Four of these planet gears share the load in the last stage of a 130 N m tightening tool, which makes 1,200 a year. Each meshes with a 27-tooth sun and a 69-tooth ring, both module 0.7 and 20 degrees, on a centre distance of 16.8 mm. It turns on a hardened 6 mm pin through two needle cages, 6 x 9 x 10 mm each, whose needles run directly in the gear. The carrier leaves a gap of 21.2 mm along the pin. At the motor's brief peak of 157 N m at the output, each mesh pushes with 1.2 kN and the pin takes 2.3 kN. The teeth are loaded on both flanks in turn, in grease, at up to about 490 rpm on the pin.

The centre distance fixes 21 teeth, since (27 + 21) × 0.7 / 2 = 16.8 mm. What remains free is the face width, the ends and the steel.

The face is 20 mm wide, nearly all the gap allows. At peak this gives 1,200 / (20 × 0.7) = 86 MPa before the tooth form factor, or roughly 260 MPa in the root if the planets share evenly.

Teeth and needle track both need a hard skin over a tough core, so the gear is turned from 16MnCr5, hobbed, case-hardened and ground in the bore. The 9 mm bore leaves 2 mm of steel under the tooth roots. It is held to H6, because it is the needles' outer race.

A hub 12 mm across and 0.5 mm high at each end keeps the teeth off the carrier, so no shims are needed. The total length of 21 mm leaves 0.2 mm of end play. The teeth are thinned by 0.04 mm for backlash.

The model, in build123d:

```python
"""Wide planet."""

from math import acos, cos, degrees, pi, radians, sin, tan
from build123d import *

EDGE = 0.3
NARROW_NEEDLES = (6, 9, 8)
MODULE = 0.7
PRESSURE_ANGLE = 20
THINNING = 0.04
WIDE_TEETH = 21
WIDE_FACE = 20
PLANET_HUB_D = 12
PLANET_HUB_L = 0.5
PLANET_BORE = NARROW_NEEDLES[1]


def polar(radius, angle):
    return radius * cos(radians(angle)), radius * sin(radians(angle))


def outline(outside, inside=None):
    """Half section as (radius, z, radius of the arc that ends there), with its square corners chamfered or rounded."""
    corners = outside + (inside or [(0, outside[0][1]), (0, outside[-1][1])])[::-1]
    spots, points = [Vector(c[0] / 2, c[1]) for c in corners], []
    for k, (corner, spot) in enumerate(zip(corners, spots)):
        edge = corner[2] if len(corner) > 2 else 0
        if edge:
            before, after = (spot + (other - spot).normalized() * abs(edge) for other in (spots[k - 1], spots[(k + 1) % len(spots)]))
            points += [(before.X, before.Y, 0), (after.X, after.Y, max(-edge, 0))]
        else:
            points.append((spot.X, spot.Y, 0))
    return points


def half_section(outside, inside=None):
    points = outline(outside, inside)
    with BuildSketch(Plane.XZ) as section:
        with BuildLine():
            for start, end in zip(points, points[1:] + points[:1]):
                if end[2]:
                    RadiusArc(start[:2], end[:2], end[2])
                else:
                    Line(start[:2], end[:2])
        make_face()
    return section.sketch


def tooth_flank(module, count, thinning, root_d, tip_d, steps=2):
    """One involute flank from root to tip, as (radius, degrees from the tooth's middle)."""
    alpha = radians(PRESSURE_ANGLE)
    base, involute = module * count * cos(alpha) / 2, lambda a: tan(a) - a
    half = (pi / 2 - thinning / module) / count + involute(alpha)
    start = max(base, root_d / 2)
    radii = [start + (tip_d / 2 - start) * (k / steps) ** 1.3 for k in range(steps + 1)]
    flank = [(r, degrees(half - involute(acos(base / r)))) for r in radii]
    return [(root_d / 2, flank[0][1])] * (start > root_d / 2) + flank


def toothed(count, flank, turn=0):
    edges = []
    for middle in (turn + k * 360 / count for k in range(count)):
        rising, falling = ([polar(r, middle + side * a) for r, a in flank] for side in (-1, 1))
        edges += [Edge.make_three_point_arc(*side[-3:]) for side in (rising, falling)]
        edges += [Edge.make_line(*side[:2]) for side in (rising, falling) if len(side) > 3]
        edges += [Edge.make_line(rising[-1], falling[-1]), Edge.make_line(falling[0], polar(flank[0][0], middle + 360 / count - flank[0][1]))]
    with BuildSketch() as wheel:
        add(Face(Wire(edges)))
    return wheel.sketch


def tooth_gaps(module, count, z):
    """What the hob takes from a blank, drawn at height z."""
    tip_d = module * (count + 2.1)
    with BuildSketch(Plane.XY.offset(z)) as gaps:
        Circle(tip_d / 2 + module)
        add(toothed(count, tooth_flank(module, count, THINNING, module * (count - 2.5), tip_d)), mode=Mode.SUBTRACT)
    return gaps.sketch


def planet_profile(teeth, face):
    """A low hub at each end keeps the teeth off the carrier."""
    tip_d, front, length = MODULE * (teeth + 2), PLANET_HUB_L + face, face + 2 * PLANET_HUB_L
    outside = [(PLANET_HUB_D, 0), (PLANET_HUB_D, PLANET_HUB_L), (tip_d, PLANET_HUB_L, EDGE), (tip_d, front, EDGE), (PLANET_HUB_D, front), (PLANET_HUB_D, length)]
    return outside, [(PLANET_BORE, 0, EDGE), (PLANET_BORE, length, EDGE)]


teeth = WIDE_TEETH
face = WIDE_FACE

with BuildPart() as planet:
    revolve(half_section(*planet_profile(teeth, face)), Axis.Z)
    extrude(tooth_gaps(MODULE, teeth, PLANET_HUB_L), face, mode=Mode.SUBTRACT)

result = planet.part
```
